On each side of a delivery robot, the chassis plate has a well for the drive wheel, 140 mm long and open to the outside. This part bridges the opening, holds the lower edges of the skirt's front and rear halves, and must come off to let the wheel out sideways. Measure from the robot's centre line at the axle, x outward, z up from the chassis' top. M6 threads in the chassis lie at x = 242.5, y = ±78 and ±90. The skirt's inner face is at x = 263; its 8.5 mm holes for M6 screws are at y = ±24, z = 20.6, where the skin turns 3.7° away from the side, forwards and rearwards. The tyre ends at x = 229; a 28 mm hub to 234 and a 21 mm washer to 238 rise to z = 6 and 2.4; the M8 nut, to 247, and the axle's end, to 249.5, rise only to z = -0.6 and -4.1. Each hole carries about 8 N of skirt. Floors are mopped; 400 a year.

Everything hangs on one flat strip of 3.42 mm steel, laser-cut, with two tabs bent up from its outer edge and then zinc-plated against mop water.

The strip is 198 x 22 mm and lies on the chassis, with two M6 screws beyond each end of the well. Its inner edge at x = 231.5 clears the tyre by 2.5 mm. The wheel's hub and washer would strike it from below when the suspension rises, so a round notch 15 mm deep is cut at the middle. That leaves 7 mm of width, enough for the light skirt.

The tabs are 22 mm wide and turned 3.7° to follow the skin, 0.3 mm inside it. Each has an 8.7 mm hole for a self-clinching M6 nut, so the skirt is screwed on from outside with nothing to hold behind. The strap is symmetrical fore and aft, and one part fits both sides after half a turn.

CAD program (build123d, mm):

```python
"""Side strap. Bridges a wheel's well, and comes off to let the wheel out; each tab takes one half of the skirt.
The strap's x = 0 lies 242.5 out from the robot's centre line, and its z = 0 on the chassis' top; SKIRT, FIX_Z and CHASSIS_Z count from the floor."""

import functools
import math
from bisect import bisect
from itertools import accumulate
from build123d import *

SIDES = (1, -1)  # the robot faces -y, so +x is its left
DRAFT = 3
FOOT = 8  # how far a skin runs on under its parting, down to the forming table
SKIRT_WALL = 3.5
SKIRT = (
    (12, 250, 233, 3.3, 278, 4), (25, 258, 241, 3.3, 286, 4), (48, 264.5, 247.5, 3.3, 292, 4), (100, 268, 250, 3.3, 295, 4),
    (140, 264.5, 246, 3.2, 294.5, 3.8), (205, 254, 237, 3, 289, 3.4), (290, 236, 220, 2.8, 272, 3), (385, 215, 199, 2.7, 245, 2.75),
    (485, 194, 176, 2.6, 216, 2.6), (580, 174, 154, 2.5, 187, 2.5), (675, 152, 130, 2.4, 156, 2.4), (745, 133, 111, 2.3, 130, 2.3),
    (800, 116, 96, 2.3, 106, 2.3), (855, 101.5, 82.5, 2.3, 84, 2.3), (885, 98, 79, 2.3, 79, 2.3), (895, 98, 79, 2.3, 79, 2.3), (930, 98, 79, 2.3, 79, 2.3),
)
FIX_Y = 24
FIX_Z = 97
FIX_ANGLE = 3.7
FIX_GRIP = SKIRT_WALL + 0.3
CHASSIS_Z = 70
CHASSIS_T = 6.35
FLOOR_Z = CHASSIS_Z + CHASSIS_T
STRAP_T, STRAP_BEND_R, STRAP_X, STRAP_W, STRAP_L, TAB_W, TAB_END = 3.42, 4, 242.5, 22, 198, 22, 10
STRAP_NOTCH_R, STRAP_NOTCH_DEEP = 18, 15
STRAP_SCREWS = [(0, s * y) for s in SIDES for y in (78, 90)]


def fair(rows):
    """A natural spline through the rows: gives the row at any share of the way along them."""
    steps = [max(abs(v - u) for u, v in zip(a, b)) for a, b in zip(rows, rows[1:])]
    knots, bends = [0, *accumulate(steps)], [[0.0] * len(rows[0]) for _ in rows]
    for _ in range(30):
        for k, (h, g) in enumerate(zip(steps, steps[1:]), 1):
            bends[k] = [(6 * ((c - b) / g - (b - a) / h) - h * p - g * q) / (2 * (h + g)) for a, b, c, p, q in zip(*rows[k - 1:k + 2], bends[k - 1], bends[k + 1])]

    def row(share):
        k = min(max(bisect(knots, share * knots[-1]) - 1, 0), len(steps) - 1)
        t, h = (share * knots[-1] - knots[k]) / steps[k], steps[k]
        return [a + (b - a) * t - h * h / 6 * t * (1 - t) * ((2 - t) * p + (1 + t) * q) for a, b, p, q in zip(rows[k], rows[k + 1], bends[k], bends[k + 1])]

    return row


def arch(row, share, count):
    """One section of a half skin, standing on the forming table: evenly spaced points, each with its tangent."""
    x0, y0, x1, y1, depth, n = row(share)
    half = math.hypot(x1 - x0, y1 - y0) / 2
    ux, uy = (x1 - x0) / (2 * half), (y1 - y0) / (2 * half)
    run = [b - a for a, b in zip(row(share - 0.02), row(share + 0.02))]
    lean = [math.tan(math.radians(DRAFT)) * min(math.hypot(*run[k:k + 2]) / abs(run[k] * uy - run[k + 1] * ux), 4) for k in (0, 2)]

    def point(t):
        c, s = -math.cos(t), math.sin(t)
        r = (abs(c) ** n + abs(s) ** n) ** (-1 / n)
        z = (depth + FOOT) * r * s - FOOT
        u = r * c * (half - z * (lean[0] * (1 - r * c) + lean[1] * (1 + r * c)) / 2)
        return (x0 + x1) / 2 + u * ux, (y0 + y1) / 2 + u * uy, z

    fine = [point(k * math.pi / 240) for k in range(241)]
    way = [0, *accumulate(math.dist(a, b) for a, b in zip(fine, fine[1:]))]
    spots = [(min(bisect(way, s := way[-1] * k / (count - 1)) - 1, 239), s) for k in range(count)]
    turns = [(i + (s - way[i]) / (way[i + 1] - way[i])) * math.pi / 240 for i, s in spots]
    return [(Vector(point(t)), Vector(point(t + 1e-4)) - Vector(point(t - 1e-4))) for t in turns]


@functools.cache
def lattice(rows, along=72, across=33):
    """Points on a half skin, each with its outward normal. A row is (x0, y0, x1, y1, depth, fullness)."""
    row, out = fair(rows), []
    for k in range(along):
        here, behind, ahead = (arch(row, k / (along - 1) + d, across) for d in (0, -1e-3, 1e-3))
        out.append([(p, t.cross(b[0] - a[0]).normalized()) for (p, t), a, b in zip(here, behind, ahead)])
    side = math.copysign(1, out[along // 2][across // 2][1].Z)
    return [[(p, n * side) for p, n in line] for line in out]


@functools.cache
def body(rows, inset=0.0):
    """The solid under a half skin, or under the surface that lies inset inside it. It parts on z = 0, and its open ends slope down to the table."""
    floor = -FOOT - 0.2 * inset
    grid = [[p - n * inset for p, n in line] for line in lattice(rows)]
    grid = [[Vector(p.X, p.Y, floor) if k in (0, len(line) - 1) else p for k, p in enumerate(line)] for line in grid]
    spline = lambda line: Edge.make_spline(line, parameters=list(range(len(line))))
    faces = Shell.make_loft([Wire([spline(line)]) for line in grid]).faces()
    toes = []
    for line, inner in ((grid[0], grid[1]), (grid[-1], grid[-2])):
        out = (line[-1] - line[0]).cross(Vector(0, 0, 1)).normalized()
        out *= math.copysign(1, out.dot(line[len(line) // 2] - inner[len(line) // 2]))
        toes.append(spline([Vector(p.X, p.Y, floor) + out * (0.3 * (p.Z - floor)) for p in line]))
        faces.append(Face.make_surface_from_curves(spline(line), toes[-1]))
    rims = faces[0].edges().sort_by(lambda e: (e @ 0.5).Z)[:2]
    return Solid(Shell([*faces, Face(Wire([*rims, *toes]))])).fix()


def upright(table, depth, fullness):
    """Level rows, centred on x = 0, from those two columns of a table."""
    return tuple((-r[1], r[0], r[1], r[0], r[depth], r[fullness]) for r in table)


SKIRT_FRONT_ROWS = upright(SKIRT, 2, 3)


def aim(at, way, x=None):
    """The place at that point whose z points that way."""
    return Plane(at, x_dir=x, z_dir=way).location


def seat(rows, x, y, inset=0.0, z=400, way=(0, 0, -1)):
    """The tangent plane where a line from outside meets a skin, with its y pointing up the robot."""
    point, normal = body(rows, inset).find_intersection_points(Axis((x, y, z), way))[0]
    return Plane(point, x_dir=Vector(0, 1, 0).cross(normal), z_dir=normal)


def folded(line, t, r):
    """The section of a sheet of thickness t, bent square along this centre line with inside radius r."""
    points = [Vector(p) for p in line]
    across = [Vector(0, 0, t / 2).cross((b - a).normalized()) for a, b in zip(points, points[1:])]
    shifts = [across[0], *(a + b for a, b in zip(across, across[1:])), across[-1]]
    face = Face(Wire.make_polygon([p + d for p, d in zip(points, shifts)] + [p - d for p, d in zip(points, shifts)][::-1]))
    for p, d, a, b in zip(points[1:], shifts[1:], across, across[1:]):
        turn = math.copysign(1, a.cross(b).Z)
        for corner, radius in ((p + d * turn, r), (p - d * turn, r + t)):
            face = face.fillet_2d(radius, [face.vertices().sort_by_distance(corner)[0]])
    return face


FIX_X = seat(SKIRT_FRONT_ROWS, 400, FIX_Z, z=FIX_Y, way=(-1, 0, 0)).origin.X

t, x = STRAP_T, -FIX_GRIP - STRAP_T / 2
with BuildPart() as tab:
    extrude(Plane.XZ * folded([(x, FIX_Z - FLOOR_Z + TAB_END), (x, t / 2), (STRAP_X - FIX_X + 6, t / 2)], t, STRAP_BEND_R), TAB_W / 2, both=True)
    fillet(tab.edges().filter_by(Axis.X).group_by(Axis.Z)[-1], 5)
    with Locations(aim((x, 0, FIX_Z - FLOOR_Z), (1, 0, 0))):
        Cylinder(8.7 / 2, 2 * t, mode=Mode.SUBTRACT)  # M6 self-clinching nut
with BuildPart() as strap:
    with BuildSketch():
        SlotOverall(STRAP_L, STRAP_W, rotation=90)
        with Locations((STRAP_NOTCH_DEEP - STRAP_NOTCH_R - STRAP_W / 2, 0)):
            Circle(STRAP_NOTCH_R, mode=Mode.SUBTRACT)  # room for the wheel's hub and washer as they rise
        with Locations(*STRAP_SCREWS):
            Circle(6.6 / 2, mode=Mode.SUBTRACT)
    extrude(amount=t)
    with Locations(*[Pos(FIX_X - STRAP_X, s * FIX_Y) * Rot(0, 0, s * FIX_ANGLE) for s in SIDES]):
        add(tab.part)

result = strap.part
```
